Twelve of these pins hang under the dial of a rotary table, each carrying a roller that a cam pushes sideways. That makes 2,400 a year.

The dial is steel, 53 mm thick, with a 20 mm hole right through, opened to 25 mm for the top 8 mm. A tooling plate lies on the dial, so nothing may stand proud. Below the dial, in this order, come a hard washer 1 thick, the roller 17.4 long, a second washer, and a circlip for a 20 mm shaft, 1.2 thick. The roller needs 0.1 of float at each end. Needles of a 20 x 26 x 17 cage run directly on the pin, in oil. The floor of the cam's groove passes 23.5 below the dial's underside.

Allow for 10 kN at the roller's mid-height, 9.8 below the dial, from either side. The pin must never work loose or sink.

Needles run straight on this pin, so its surface must be hard while its core stays tough. I turn it from 16MnCr5, case harden it 0.8 mm deep above the circlip groove, and grind it between the centre holes in its ends.

At the dial's underside 10 kN bends it with 98 Nm, which is 125 MPa in a 20 mm section. The same diameter then runs up through the dial: 20.04 mm in a 20 mm hole, a press fit 44 mm long. Below the dial it is 19.99 mm, to give the needles their play.

A head of 24.9 mm, 8 mm high, stops the pin when it is pressed in from above. It ends flush with the dial and fixes the height of the roller. The circlip groove is 19 mm across and 1.3 wide. Only 1.5 mm of pin remains below the circlip, so the end clears the groove floor by 1.2 mm.

CAD program (FreeCAD, mm):

```python
"""Follower stud."""

import math
import FreeCAD as App
import Part
from FreeCAD import Vector


def lead_in(length):
    return length * math.tan(math.radians(30)), length


NEEDLES = (20, 26, 17)
ROLLER_WASHER = (20.1, 35, 1)
DIAL_TOP = 180
DIAL_UNDER = 127
ROLLER_H = 17.4
ROLLER_FLOAT = 0.1
ROLLER_Z = DIAL_UNDER - ROLLER_WASHER[2] - ROLLER_FLOAT - ROLLER_H
WASHER_Z = ROLLER_Z - ROLLER_FLOAT - ROLLER_WASHER[2]
CLIP_T, CLIP_ROOT, CLIP_SLOT, CLIP_EDGE = 1.2, 19, 1.3, 1.5  # DIN 471
CLIP_Z = WASHER_Z - CLIP_T
STUD_HOLE, STUD_PRESS, NEEDLE_PLAY, HEAD_SEAT, HEAD_H, CENTRE_HOLE = NEEDLES[0], 0.04, 0.01, 25, 8, 3

start = CLIP_Z - CLIP_EDGE
edge = 0.5
needle_r = (NEEDLES[0] - NEEDLE_PLAY) / 2
press_r = (STUD_HOLE + STUD_PRESS) / 2
head_r = (HEAD_SEAT - 0.1) / 2
head_z = DIAL_TOP - HEAD_H
centre_r, centre_depth = lead_in(CENTRE_HOLE)

# Corners (r, z) of half the section. No chamfer is higher than its step.
points = [
    (0, start + centre_depth),
    (centre_r, start),
    (needle_r - edge, start),
    (needle_r, start + edge),
    (needle_r, CLIP_Z),
    (CLIP_ROOT / 2, CLIP_Z),
    (CLIP_ROOT / 2, CLIP_Z + CLIP_SLOT),
    (needle_r, CLIP_Z + CLIP_SLOT),
    (needle_r, DIAL_UNDER),
    (press_r, DIAL_UNDER + edge),
    (press_r, head_z),
    (head_r - edge, head_z),
    (head_r, head_z + edge),
    (head_r, DIAL_TOP - edge),
    (head_r - edge, DIAL_TOP),
    (centre_r, DIAL_TOP),
    (0, DIAL_TOP - centre_depth),
]
profile = Part.makePolygon([Vector(r, 0, z) for r, z in points + points[:1]])
stud = Part.Face(profile).revolve(Vector(0, 0, 0), Vector(0, 0, 1), 360)

result = stud
Part.show(result)
```
